Grip for the belt that drives and holds a wafer robot's lift. If it slips, the arm can fall onto a wafer.
- Belt: XL, 5.08 mm pitch, 9.5 wide, back 1.0 thick, rounded teeth 2.6 wide and 1.5 high.
- The brake can load the belt with 134 N. Allow 23 N for each gripped tooth, an estimate to be proved by a pull test.
- Datum: x 0 is the belt's back, y 0 its middle, z 0 the middle of the grip (mm).
- A post backs the belt at x 0. It is 24 wide from z −10 to 10 and 10 wide on to z ±15, with M3 threads at y ±8, z ±5.
- The pulleys' flanges are 23 across with 12 between them. At the ends of the stroke the pulleys' axes stand at x 10.45, z −26 and z 25.
- The belt's other run begins at x 18.
- Three more pieces stand in line with the clamp in x. At the top of the stroke the upper pulley's bracket begins at z 12, at y below −8. At the bottom the lower pulley's bearing cheek reaches up to z −12, at y 9 to 17, and its bearing block up to z 2, at y −22 to −14.
- The clamp is removed to change the belt, on site with hand tools.
- Cleanroom, 18 to 28 °C. Quantity: 100 a year.

Six teeth are needed: 6 × 23 = 138 N exceeds the brake's 134 N, while five would hold only 115 N. The margin is thin, so the pull test has to confirm it.

Six pockets at 5.08 mm pitch make the clamp 30 mm long. At full width it would strike the upper pulley's flanges and bracket at the top of the stroke, and the bearing cheek at the bottom. The body is therefore 24 mm wide over 20 mm only, which clears bracket, cheek and bearing block by 2 mm, and the outer two teeth lie under lugs 10 mm wide, which pass between the flanges with 1 mm on each side.

The pockets are 2.5 mm wide and pinch each 2.6 mm tooth by 0.1 mm. Rims beside the belt stand 0.8 mm high and seat on the post, so the screws squeeze the 1.0 mm back by 0.2 mm and no further.

The clamp is milled from 6061-T6 aluminium, 5.5 mm thick, with 3 mm left over the pockets. Four M3 screws beside the belt close it.

The part in build123d (millimetres):

```python
"""Lift belt clamp. Here z 0 is the lower edge of the 24 mm wide body, 10 mm below the middle of the grip."""

import math
from typing import NamedTuple
from build123d import *

UP = Vector(0, 0, 1)
DOWN = Vector(0, 0, -1)
RIGHT = Vector(1, 0, 0)
BACK = Vector(0, 1, 0)
ZERO = Vector(0, 0, 0)
BOTH, CUT = (-1, 1), Mode.SUBTRACT
CLEARANCE = {2: 2.4, 3: 3.4, 4: 4.5, 5: 5.5}
COUNTERBORE = {3: 6.5, 4: 8}
CAP, BUTTON, FLAT = "ISO4762", "ISO7380", "ISO10642"
HEAD = {CAP: {2: (3.8, 2, 1.5), 3: (5.5, 3, 2.5), 4: (7, 4, 3), 5: (8.5, 5, 4)},  # across, high, key
        BUTTON: {3: (5.7, 1.65, 2), 4: (7.6, 2.2, 2.5)},
        FLAT: {3: (6.72, 1.86, 2), 4: (8.96, 2.48, 2.5)}}
XL_GROOVE = 2.8
TOOTH_PLAY = 0.1
BELT_SQUEEZE, TOOTH_PINCH = 0.2, 0.1  # what a belt clamp takes off the belt's back and off the width of each tooth
DRIVE_X = 78
BELT_Y = -44
XL_PITCH = 5.08
XL_TEETH = 12
XL_CORD = 0.25
XL_W = 9.5
XL_T = 1
CLAMP_ACROSS = 16
CLAMP_ALONG = 10
CLAMP_TEETH = 6
CLAMP_W = 24
CLAMP_H = 20
CLAMP_T = 5.5
CLAMP_Z = 207
XL_TOOTH = 1.5
BELT_ROOM = 0.5
CLAMP_LUG_L, CLAMP_LUG_W = 5, XL_W + BELT_ROOM  # at both ends of clamp and belt post; they pass between the pulleys' flanges
XL_R = XL_PITCH * XL_TEETH / math.tau - XL_CORD
BELT_BACK = round(DRIVE_X - XL_R - XL_T, 2)
CLAMP_AT = Vector(BELT_BACK, BELT_Y, CLAMP_Z)


def pair(centre, way, span):
    return [Vector(centre) + way * side * span / 2 for side in BOTH]


def square(centre, way, span, other, other_span):
    return [p for c in pair(centre, way, span) for p in pair(c, other, other_span)]


class Screws(NamedTuple):
    """Like screws. mouths: where they enter the tapped piece; way: toward the heads (None: away from the
    z axis); grip: from the mouth to the head's seat; sunk: depth of the counterbore."""
    kind: str
    m: int
    length: int
    mouths: list
    way: Vector
    grip: float
    sunk: float = 0

    def axes(self, origin=ZERO):
        return [(Vector(p) - origin, Vector(*tuple(p)[:2]).normalized() if self.way is None else self.way) for p in self.mouths]

    def only(self, *which):
        return self._replace(mouths=[self.mouths[k] for k in which])


LIFT_CLAMP_SCREWS = Screws(CAP, 3, 12, square(CLAMP_AT + UP * CLAMP_H / 2, BACK, CLAMP_ACROSS, UP, CLAMP_ALONG), RIGHT, CLAMP_T)


def on(point, way, x=None):
    """A place whose z points along way."""
    return Location(Plane(origin=point, x_dir=x, z_dir=way))


def about(width, middle=0):
    return middle - width / 2, middle + width / 2


def block(xs, ys, zs, mode=Mode.ADD):
    with Locations((sum(xs) / 2, sum(ys) / 2, sum(zs) / 2)):
        Box(abs(xs[1] - xs[0]), abs(ys[1] - ys[0]), abs(zs[1] - zs[0]), mode=mode)


def rod(d, length, start=ZERO, way=UP, mode=Mode.ADD):
    with Locations(on(start, way)):
        Cylinder(d / 2, length, align=(Align.CENTER, Align.CENTER, Align.MIN), mode=mode)


def bore(d, depth, start=ZERO, way=UP):
    rod(d, depth, start, way, CUT)


def cone(d0, d1, length, start, way, mode=Mode.ADD):
    with Locations(on(start, way)):
        Cone(d0 / 2, d1 / 2, length, align=(Align.CENTER, Align.CENTER, Align.MIN), mode=mode)


def cleared(screws, origin, beyond=0):
    """Clearance holes with their countersinks or counterbores; beyond carries them through a curved wall."""
    hole = CLEARANCE[screws.m]
    with Locations(*[on(mouth, way) for mouth, way in screws.axes(origin)]):
        bore(hole, screws.grip + 2 * beyond, DOWN * beyond)
        if screws.kind == FLAT:
            across = HEAD[FLAT][screws.m][0] + 2 * beyond
            cone(across, hole, (across - hole) / 2, UP * (screws.grip + beyond), DOWN, CUT)
        elif screws.sunk:
            bore(COUNTERBORE[screws.m], screws.sunk, UP * screws.grip)


def corners_at(sketch, *points):
    return [v for v in sketch.vertices() if any(math.dist((v.X, v.Y), p) < 0.01 for p in points)]


floor = XL_T - BELT_SQUEEZE
with BuildPart() as part:
    with BuildSketch(Plane.YZ.offset(floor)) as outline:
        with Locations((0, CLAMP_H / 2)):
            Rectangle(CLAMP_W, CLAMP_H)
            Rectangle(CLAMP_LUG_W, CLAMP_H + 2 * CLAMP_LUG_L)
        fillet(corners_at(outline, *[(y, z) for y in about(CLAMP_LUG_W) for z in (0, CLAMP_H)]), 2.2)
    extrude(amount=CLAMP_T - floor)
    block((0, floor), about(CLAMP_W), (0, CLAMP_H))
    block((0, floor), about(CLAMP_LUG_W), (0, CLAMP_H), CUT)
    with BuildSketch(Plane.YZ):  # pockets for the belt's teeth
        with Locations((0, CLAMP_H / 2)), GridLocations(0, XL_PITCH, 1, CLAMP_TEETH):
            SlotCenterToCenter(XL_W, XL_GROOVE - 2 * TOOTH_PLAY - TOOTH_PINCH)
    extrude(amount=XL_T + XL_TOOTH, mode=CUT)
    cleared(LIFT_CLAMP_SCREWS, CLAMP_AT)

result = part.part
```
